A drone's propeller blade of glass-filled nylon is too thick to mould solid without voids. This insert lies buried in it and takes up part of the thickness. Distances run outward from the blade's pivot; y is positive toward the leading edge.

- Pivot: a knurled bronze bush, 16 mm across and 10 mm long, held by insert and skin together.
- Blade root: 42 mm eye, 11.15 mm thick.
- Blade at 117 mm: y = 20 to -64, 9 mm thick, pitched 14°. At 320 mm: 18 to -42, 8 mm, 11°. At 535 mm (tip): 16 to -19, 4 mm, 6°. At y = 0 the chord lies 4.5, 8 and 11 mm above the middle of the root's thickness at these three stations, and camber lifts the middle of the section by 5, 3.8 and 2 mm more.
- Neither insert nor the skin on its faces may be thicker than about 4 mm.
- The skin must fuse to it.
- The blade pulls 6.9 kN at top speed.
- For counter-clockwise rotors: 1,600 a year.

To fuse with the skin it has to be the same plastic, so it is injection moulded in PA6-GF30, round the bronze bush.

The shape is a plate of even thickness at each station, laid along the thick of the blade: 4 mm at the root, 2.8 mm at 117 mm, 2.5 mm at 320 mm and 1.8 mm at its end at 460 mm. At the root that leaves (11.15 - 4) / 2 = 3.6 mm of skin on each face, and 2.75 mm at 320 mm. Neither the core nor the skin on its faces exceeds 4 mm, as long as the core lies midway. A plate so long and thin, held only at its eye while the skin is moulded, can be pushed by the melt against one wall of the mould: at 320 mm that leaves no skin on one face and 5.5 mm on the other. So each face has ten pips 4 mm across, 43 mm apart from 67 to 454 mm, that reach to the blade's surface and bear on the mould. They stand at a third or two thirds of the plate's width: at each station the two faces differ, and at the next they swap, so that the plate can't tilt either. Beyond 460 mm the blade is at most 5.4 mm thick, and there it is one solid shot.

A 34 mm eye surrounds the bush, which stands 3 mm proud on both faces, so the skin grips its knurl as well. The plate is widest 80 mm out, at 37 mm, and narrows to 8 mm, twisting with the blade. A small flat at the heel takes the gate, and the skin later covers its stub.

The model, in build123d:

```python
"""CCW core."""

import math
from build123d import *

def tan(a): return math.tan(math.radians(a))


SIDES = (1, -1)
ROTOR_R, PIVOT_R, PIVOT_D = 580, 45, 10
BLADE_BUSH = (PIVOT_D + 0.05, 16, 10)
HEEL_FLAT = 0.5  # a flat at the heel, where the gate is cut off
BLADE_ROWS = [(12, 14, -14, 0, 0, 10.8, 0), (42, 14, -15, 0, 0, 10.8, 0), (117, 20, -64, 4.5, 14, 9, 5), (320, 18, -42, 8, 11, 8, 3.8),
    (ROTOR_R - PIVOT_R, 16, -19, 11, 6, 4, 2)]
AEROFOIL, OVAL = (0, 0.85, 1, 0.34, 0), (0.17, 0.6, 0.9, 0.95, 0.17)  # shares of what the thickness adds to the edge's, at these shares of the chord:
CHORD_SHARES, BLADE_EDGE = (0, 0.06, 0.22, 0.6, 1), 1
CORE_EYE, CORE_T, EVEN = 34, 4, (1, 1, 1, 1, 1)
CORE_HEEL = CORE_EYE / 2 - HEEL_FLAT
CORE_ROWS = [(BLADE_ROWS[1][0], 10.5, -10.5, 0, 0, CORE_T, 0), (80, 13, -24, 2.8, 8.4, 2.8, 0.8), (BLADE_ROWS[2][0], 15, -20, 7.2, 8.3, 2.8, 0.7),
    (BLADE_ROWS[3][0], 14, -10, 10.4, 5.1, 2.5, 0.5), (460, 12, 4, 12.3, 1.6, 1.8, 0.2)]
PIP_D, PIP_X = 4, range(67, 455, 43)  # pips on both faces bear on the mould, and keep the core midway while the skin is moulded


def ear(centre, r, feet):
    """A round lug whose flanks run down to two points."""
    c, touch = Vector(centre), []
    for foot, other in (feet, feet[::-1]):
        to = Vector(foot) - c
        spread = math.degrees(math.acos(min(r / to.length, 1)))
        turn = -math.copysign(spread, to.cross(Vector(other) - c).Z)
        touch.append(c + to.normalized().rotate(Axis.Z, turn) * r)
    with BuildSketch() as sketch:
        with BuildLine():
            Polyline(touch[0], feet[0], feet[1], touch[1])
            TangentArc(touch[1], touch[0], tangent=touch[1] - Vector(feet[1]))
        make_face()
    return sketch.sketch


def blade_chord(row, hand):
    """The middles of the leading and the trailing edge at a station."""
    x, lead, trail, z, pitch = row[:5]
    return [Vector(x, hand * y, z + y * tan(pitch)) for y in (lead, trail)]


def blade_line(row, hand, side=0, shares=None):
    """Points of the camber line, or of the upper (1) or lower (-1) skin."""
    (lead, trail), (thick, camber) = blade_chord(row, hand), row[5:]
    return [lead + (trail - lead) * u + Vector(0, 0, 4 * camber * u * (1 - u) + side * (BLADE_EDGE + (thick - BLADE_EDGE) * share) / 2)
            for u, share in zip(CHORD_SHARES, shares or (AEROFOIL if camber else OVAL))]


def blade_spline(points): return Edge.make_spline(points, parameters=[0, 0.15, 0.4, 0.7, 1])


def blade_section(row, hand, shares=None):
    upper, lower = [blade_line(row, hand, s, shares) for s in SIDES]
    return Wire([blade_spline(upper), Edge.make_line(upper[-1], lower[-1]), blade_spline(lower), Edge.make_line(lower[0], upper[0])])


def core_middle(x, share, hand):
    """The middle of the core's thickness, at a distance from the pivot and a share of the width from the leading edge."""
    a, b = next(rows for rows in zip(CORE_ROWS, CORE_ROWS[1:]) if x <= rows[1][0])
    row = [p + (q - p) * (x - a[0]) / (b[0] - a[0]) for p, q in zip(a, b)]
    lead, trail = blade_chord(row, hand)
    return lead + (trail - lead) * share + Vector(0, 0, 4 * row[6] * share * (1 - share))


hand = 1

with BuildPart() as pips:  # from the middle of the core, with 1 degree of draft, and trimmed to the blade's surface
    for k, x in enumerate(PIP_X):
        for s in SIDES:
            foot = Plane(core_middle(x, (3 + s * (-1) ** k) / 6, hand), z_dir=(0, 0, s))
            add(Solid.make_cone(PIP_D / 2, PIP_D / 2 - 10 * tan(1), 10, foot))
    loft([Face(blade_section(row, hand)) for row in BLADE_ROWS], ruled=True, mode=Mode.INTERSECT)

neck, half_width = CORE_ROWS[0][:2]
with BuildPart() as part:
    extrude(ear((0, 0), CORE_EYE / 2, [(neck, j * half_width) for j in SIDES]), CORE_T / 2, both=True)
    split(bisect_by=Plane.YZ.offset(-CORE_HEEL))
    loft([Face(blade_section(row, hand, EVEN)) for row in CORE_ROWS], ruled=True)
    add(pips.part)
    Cylinder(BLADE_BUSH[1] / 2, CORE_T, mode=Mode.SUBTRACT)

result = part.part
```
